- Job: the straight part of a robot's forearm, between elbow and wrist. Wires run inside it.
- Datum: shoulder of the elbow's spigot, 0. The wrist flange's shoulder faces it at 276.25 mm.
- Both spigots are alike and 20 mm long: 70.94 mm across for the first 3 mm, then 70.7 mm. The joint is permanent.
- Each spigot holds a 4 mm radial dowel, 6 mm from its shoulder. Both dowels are in line.
- The elbow's neck is 76 mm across; don't stand out beyond it.
- Loads, when brakes slip at their highest: 330 Nm bending, 55 Nm twist.
- Visible, handled, indoors.
- 2,000 a year.

A constant round section suits extruded tube. I take 6063-T6, skim it bright to 75 mm, face the ends parallel and anodise it. The bore is 70 mm.

The ends are bored to 71 mm for the spigots, which leaves 2 mm of wall. There 330 Nm gives 330,000 / 8,150 = 40 MPa. A dowel hole triples that locally to about 120 MPa, still below the alloy's yield of some 170 MPa.

The bore must centre the tube and leave room for epoxy. At the mouth, 71 mm over the spigot's 70.94 mm root leaves 0.03 mm a side. Deeper in, from 17 mm, the bore narrows to 70.76 mm and centres the spigot's tip as closely. Between these lands lies a 0.15 mm gap, about 13 mm long. Twist shears the glue there by 55,000 / (35.4 × 2,890) = 0.5 MPa. Bending governs: it shears the glue along the tube, at most by 330,000 / (π × 35.4² × 13) = 6.4 MPa. A structural epoxy bears some 20 MPa on well-prepared aluminium, so the bond holds.

Holes of 4.02 mm take the dowels, which set the angle and back up the bond.

The model, in build123d:

```python
"""Forearm tube."""

import math
from types import SimpleNamespace
from build123d import *

FOREARM = 392.25
CENTRING = 0.01
LEAD_IN, EDGE = 0.5, 0.3
SPIGOT = 5
SLIDE_LAP = 3
SLIDE_INSET = 1.6
TUBE_WALL = 1
TUBE_FOOT = 1
BOARD_POST = 20
BOARD = 1.6
STAR = 1.5
WASHER = 1
WAVE_LIFT = 0.6
MOUTH_LIP = 0.2
PIN = SimpleNamespace(collar_height=3, stem=3, top=14, stroke=3, spare=0.5)
SPRING = SimpleNamespace(wire=0.25, outer=3.6, coils=8, free=15, fitted=7, pocket=4)  # 0.66 N with the pin up, 1.06 N with it down
HUB = SimpleNamespace(wall=1.8, lift=0.5, bearing=4, roof=5, height=6.5, angles=(90, 270))
GUARD = SimpleNamespace(wall=1.8, air=1, height=18.5, boss=6.5, ties=6)


class Module(SimpleNamespace):
    """A joint module. Its origin is where the joint axis crosses the side port's; +Z points to the lid and +X out of the port."""

    def __init__(j, **sizes):
        super().__init__(**sizes)
        j.rim_top = j.rim - j.out
        j.rim_r = j.r - 0.3
        j.end = j.rim_top + j.gap
        j.slide_r = j.r - SLIDE_INSET
        j.skirt_r, j.skirt_top = j.slide_r + 0.05, j.end + j.gap + SLIDE_LAP + 0.5
        j.gear_face = j.hub - j.out
        j.gear_top = j.gear_face + j.gear_length
        j.gear_room_r = j.gear_r + 0.25
        j.brim_r = j.gear_circle - j.screw
        j.cam_top = j.gear_face + j.spline_length - 0.5
        j.shoulder = j.gear_top + j.plate
        j.front_bearing = j.gear_face - 0.5 - j.bearing_width
        j.rear_bearing = j.shoulder - 1.5 - j.bearing_width
        j.stack_bottom = j.shoulder + 1 + j.winding
        j.stack_top = j.stack_bottom + j.stack
        j.lip_r = j.stator_r - 1.2
        j.room_r = j.r - j.wall
        j.star = j.deck + 3.5
        j.springs = j.star - WASHER - WAVE_LIFT - 2 * j.wave
        j.brake, j.circlip = j.springs - WASHER, j.star + STAR + WASHER
        j.washers = (j.brake, j.star - WASHER, j.star + STAR)
        j.disc, j.shaft_top = j.deck + 10, j.deck + 14
        j.disc_seat, j.disc_hub, j.key_floor = j.brake_r - 0.5, j.brake_r + 2.5, j.brake_r - j.key_depth
        j.board, j.board_r = j.deck + BOARD_POST, j.room_r - 0.6
        j.post_top = j.board + BOARD + j.lid_post
        j.board_top, j.tube_bearing = j.board + BOARD, j.board + BOARD + HUB.lift
        j.tube_bottom, j.tube_top = -j.out - SPIGOT - TUBE_FOOT, j.tube_bearing + HUB.bearing
        j.wire_r, j.foot_r, j.ring_seat = j.neck_r - TUBE_WALL, j.tube_r + 0.5, j.shaft_top + 1
        j.mouth_r, j.hub_circle = j.wire_r - MOUTH_LIP, j.ring_r + 3
        j.brim_register, j.spline_register = j.brim_r + 0.8, j.pitch_r + 1.8
        j.star_r, j.pin_collar, j.pin_bore = j.pin_circle - PIN.stem / 2 - 0.4, j.pin + 3, j.pin_guide + SPRING.fitted
        j.guard_r = j.star_r + GUARD.air + GUARD.wall / 2
        j.tie_angle = math.degrees(GUARD.ties / j.guard_r)
        j.lid_plane = Plane((0, 0, j.seam), x_dir=Vector(1, 0, 0).rotate(Axis.Y, -j.slope), z_dir=Vector(0, 0, 1).rotate(Axis.Y, -j.slope))
        j.port_face = Location(Plane((j.port, 0, 0), x_dir=(0, 0, 1), z_dir=(1, 0, 0)))
        j.gear_angles = [(k + 0.5) * 360 / j.gear_screws for k in range(j.gear_screws)]
        j.pin_place = Rot(0, 0, j.pin_angle) * Pos(j.pin_circle, 0, 0)
        j.disc_reader, j.ring_reader = Pos(j.disc_r - 3, 0, 0), Rot(0, 0, 180) * Pos(j.ring_r - 2, 0, 0)


SMALL = Module(
    name="Small", r=38.5, port_r=38, out=49.65, port=45, rim=2.5, gap=4, seam=23.5, slope=23.5, top=56.5, lid_edge=7, lid_tab=(20, 36), tab_turn=-30,
    post_circle=31, post_angles=(60, 180, 300), rated=11, peak=28,
    wall=3, hub=5, spigot_r=27, port_mouth=LEAD_IN, screw=3, seam_circle=31.5, seam_angles=tuple(22.5 + 45 * k for k in range(8)),
    seam_screw=8, seam_thread=6, washer=0.5, keyhole=6.9, twist=16, counterbore=6, flange_screw=16,
    gear_size=14, gear_r=35, gear_length=23.5, ring_length=14.5, brim=2.5, spline_r=25, spline_length=8, pitch_r=18,
    gear_circle=32, spline_circle=22, gear_screws=8, gear_screw=25, gear_thread=6, plate=3,
    bearing="6704", journal_r=10, bearing_r=13.5, bearing_width=4, preload=0.3, bore_r=7, brake_r=8.5,
    tube_r=6.5, neck_r=6, hub_bearing="6701", hub_r=9, hub_press=0.03, tie=12, guard_angle=40, pin=4, pin_guide=10,
    stator_r=25, rotor_r=14.5, stack=14, winding=3, deck=3, way=28, lid_post=25,
    pockets=((78, 116), (198, 282)), pocket_depth=10,
    pin_circle=29, pin_angle=135, washer_r=12, wave=0.4, key=3, key_depth=0.9, groove=(0.4, 1.3), clip=1, disc_r=20, ring_r=12.5,
    star_ring=11.5, star_root=9, star_blend=6, star_window=None,
    bundle=3.8, plugs={"J1": (9, 18), "J2": (-19, 3), "J3": (16.5, 9.5), "J4": (-16, -8), "J5": (6.5, -25.5), "J6": (3, 28), "J7": (-8.5, 16)})
FOREARM_TUBE = SimpleNamespace(r=37.5, bore_r=35, seat_r=35.5, start=62, collar=9, groove=3.15, lap=20)
LAP = SimpleNamespace(land=3, play=0.03, glue=0.15, pin=4, pin_length=6, pin_at=6)
FOREARM_TUBE.length = FOREARM - FOREARM_TUBE.start - SMALL.port - FOREARM_TUBE.collar
DOWN = (Align.CENTER, Align.CENTER, Align.MAX)
ROUND = "round"


def radial(radius, z, angle=0):
    """A place on a round face, with its Z pointing outward."""
    return Rot(0, 0, angle) * Pos(radius, 0, z) * Rot(0, 90, 0)


def chamfered(corners):
    """The outline through corners (r, z); a third number is that corner's chamfer."""
    points = []
    for before, corner, after in zip(corners[-1:] + corners[:-1], corners, corners[1:] + corners[:1]):
        here = Vector(corner[:2])
        ends = [here + (Vector(other[:2]) - here).normalized() * corner[2] for other in (before, after)] if len(corner) > 2 else [here]
        points += [(p.X, p.Y) for p in ends]
    return points


def section(corners):
    """The half section of a round piece. A square corner marked ROUND has a radius in place of its chamfer."""
    with BuildSketch(Plane.XZ) as half:
        with BuildLine():
            Polyline(chamfered([corner[:2] if ROUND in corner else corner for corner in corners]), close=True)
        make_face()
        for r, z, radius, _ in (corner for corner in corners if ROUND in corner):
            fillet(half.vertices().sort_by_distance((r, z))[0], radius)
    return half.sketch


def bore(diameter, depth):
    """A hole down from the current places."""
    Cylinder(diameter / 2, depth, align=DOWN, mode=Mode.SUBTRACT)


def lap_seat(tube):
    """The tube's bored end, from its mouth inward"""
    land, step = tube.seat_r - LAP.glue + LAP.play, tube.lap - LAP.land
    return [(tube.seat_r, 0, EDGE), (tube.seat_r, step - LEAD_IN), (land, step), (land, tube.lap + 1), (tube.bore_r, tube.lap + 1.5)]


def lap_pin(tube, z, angle=180):
    return radial(tube.r, z, angle)


def tube_pins(tube, angle):
    return [lap_pin(tube, z, angle) for z in (LAP.pin_at, tube.length - LAP.pin_at)]


FOREARM_PINS = tube_pins(FOREARM_TUBE, 0)


def tube_profile(tube):
    seat = lap_seat(tube)
    return [(tube.r, 0, EDGE), (tube.r, tube.length, EDGE), *((r, tube.length - z, *edge) for r, z, *edge in seat), *seat[::-1]]


tube = FOREARM_TUBE
pins = FOREARM_PINS

with BuildPart() as piece:
    revolve(section(tube_profile(tube)), Axis.Z)
    with Locations([place * Pos(0, 0, 1) for place in pins]):
        bore(LAP.pin + 2 * CENTRING, LAP.pin_length)

result = piece.part
```
